The tilt cylinder of a demolition arm pushes on a 40 mm hardened pin, and the pin turns in two side links, one at each end. I need the bearing in each link.

Its housing is a steel tube, 64 mm outside, 48 mm bore, 41 long. A grease hole of 6 mm enters the tube's wall at half its length. On the inner side the cylinder's eye stands 4.5 mm from the tube's end face and may push sideways against the bearing. The outer end of the tube is open.

The cylinder gives up to 69 kN over both links. The pin swings slowly back and forth, in dust, and gets grease once a shift at best. The pin measures 39.93 mm. 300 a year.

Slow swinging under high load with rare grease calls for bronze: I turn the bush from phosphor bronze and press it in. A rolling bearing would dent under shock in this small swing.

Each side carries 34.5 kN. On 40 × 40 mm that is 22 MPa, comfortable for greased bronze, so one bush nearly as long as the tube is enough.

A flange, 62 mm across and 4 thick, lies between tube and cylinder eye and takes the side push. It leaves 0.5 mm of play.

The outside is 48.08 mm, a press fit of 0.08. Pressing closes the bore by about as much, so I bore it to 40.08 and it ends at 40.00, 0.07 mm over the pin.

A bush this long would cover the grease hole. I drill a 5 mm hole through its wall, 20.5 mm from the flange, to meet it; the bush must be pressed in with the two in line.

The part in CadQuery (millimetres):

```python
"""Link bush."""

import cadquery as cq

BOOM_PIN = 40
BUSHES = {BOOM_PIN: (48, 40, 62, 4, 0.08)}  # seat, length, flange diameter and thickness, interference
LINK_BOSS = (64, 41)


def make_bush(d):
    """Flanged bush, bored larger by what it closes when pressed in; the flange takes the thrust"""
    seat, length, flange, lip, tight = BUSHES[d]
    r, b = (seat + tight) / 2, (d + tight) / 2
    return (
        cq.Workplane("XZ")
        .polyline([
            (b, -length), (r - 0.6, -length), (r, 0.6 - length), (r, 0),
            (flange / 2, 0), (flange / 2, lip - 0.4), (flange / 2 - 0.4, lip),
            (b + 0.6, lip), (b, lip - 0.6),
        ])
        .close()
        .revolve(360, (0, 0, 0), (0, 1, 0))
    )


def make_link_bush():
    """A cross hole on +x lets the grease through"""
    hole = cq.Workplane("YZ").center(0, -LINK_BOSS[1] / 2).circle(5 / 2).extrude(BOOM_PIN)
    return make_bush(BOOM_PIN).cut(hole)


result = make_link_bush()
```
